An underwater vehicle's inertial unit has to keep its heading relative to a Doppler log below it. This plate carries the unit and a circuit board on a block that is fixed to the log. From the plate's centre, with y aft, the block is centred at y = -54 and measures 64 × 36 mm. Two 6 mm dowels stand in it at x = ±24; they must pass through the plate into the unit with at least 3 mm of engagement, and 9 mm of each stands above the block. Four M4 threads lie 11.5 mm fore and aft of the dowels, and their screws must end flush under the unit. The unit weighs 1.6 kg and has M4 feet on an 80 mm square centred at y = -92. The board sits at y = 105 on press-in standoffs for 4.2 mm holes, 120 × 70 mm. The log's plug comes up through the centre. A 7 mm cable runs forward from the board, 66 mm to port of the centreline, and is tied to the plate at y = -30 and -120. The hull is dry, with 310 mm of length. Twelve a year.

Heading is set by the dowels, which run from block to unit; the plate must fit them without fighting them. One hole is reamed to 6.02 mm. The other is a slot 8 mm long and 6.02 mm wide, which fixes the angle but forgives an error in spacing.

The plate is 5 mm thick. That leaves 4 mm of each dowel in the unit, and is deep enough to sink the M4 heads flush beneath it. It is 160 × 300 mm, which holds both patterns and fits the hull's length.

5052-H32 sheet is laser cut with its outline, the 30 mm window for the plug, the holes for the unit's feet, and two pairs of cable-tie slots. Laser edges aren't accurate enough for dowels, nor for the press-in standoffs, whose holes may be at most 0.08 mm over size and none under. So dowel hole, slot, standoff holes and countersinks are made in one set-up on the mill.

The part in CadQuery (millimetres):

```python
"""Navigation plate."""

import cadquery as cq

SIDES = (-1, 1)
CLEARANCE = {3: 3.4, 4: 4.5, 5: 5.5, 6: 6.6, 8: 9, 12: 13}
SINK_D = {3: 6.72, 4: 8.96}  # ISO 10642 heads
DOWEL = (6, 16)
DOWEL_PLAY = 0.02


def corners(dx, dy, x=0.0, y=0.0):
    return [(x + i * dx / 2, y + j * dy / 2) for i in SIDES for j in SIDES]


STANDOFF_D = 4.2
TIE_SLOT = (4, 8)
TIE_BRIDGE = 6
INERTIAL_UNIT = (100, 100, 90)
UNIT_INSET = 10  # of the tapped feet
NAV_PLATE, NAV_INERTIAL_Y, NAV_NODE_Y, NAV_WINDOW_D, NAV_TIES = (160, 300, 5), -92, 105, 30, [(66, -120), (66, -30)]
NODE_HOLES = corners(120, 70, 0, NAV_NODE_Y)
LOG_REBATE_Y = -36
NAV_BLOCK = (64, 36)
NAV_BLOCK_Y = LOG_REBATE_Y - NAV_BLOCK[1] / 2
NAV_DOWELS = [(s * 24, NAV_BLOCK_Y) for s in SIDES]
NAV_BLOCK_THREADS = [(x, y + s * 11.5) for x, y in NAV_DOWELS for s in SIDES]
NAV_SLOT = (8, DOWEL[0] + DOWEL_PLAY)  # the second dowel only clocks the plate


def unit_feet(size, y=0.0):
    return corners(size[0] - 2 * UNIT_INSET, size[1] - 2 * UNIT_INSET, 0, y)


def tie_slots(places):
    """Centres of pairs of slots that leave a bridge for a cable tie."""
    return [(x + s * (TIE_BRIDGE + TIE_SLOT[0]) / 2, y) for x, y in places for s in SIDES]


plate = (
    cq.Workplane("XY")
    .box(*NAV_PLATE, centered=(True, True, False))
    .edges("|Z")
    .fillet(8)
    .faces(">Z")
    .workplane(origin=(0, 0, 0))
    .hole(NAV_WINDOW_D)
    .pushPoints(unit_feet(INERTIAL_UNIT, NAV_INERTIAL_Y))
    .hole(CLEARANCE[4])
    .pushPoints(NODE_HOLES)
    .hole(STANDOFF_D)
    .pushPoints(tie_slots(NAV_TIES))
    .slot2D(TIE_SLOT[1], TIE_SLOT[0], 90)
    .cutThruAll()
    .pushPoints([NAV_DOWELS[1]])
    .slot2D(*NAV_SLOT)
    .cutThruAll()
    .pushPoints([NAV_DOWELS[0]])
    .hole(DOWEL[0] + DOWEL_PLAY)
    .pushPoints(NAV_BLOCK_THREADS)
    .cskHole(CLEARANCE[4], SINK_D[4], 90)
)

result = plate
```
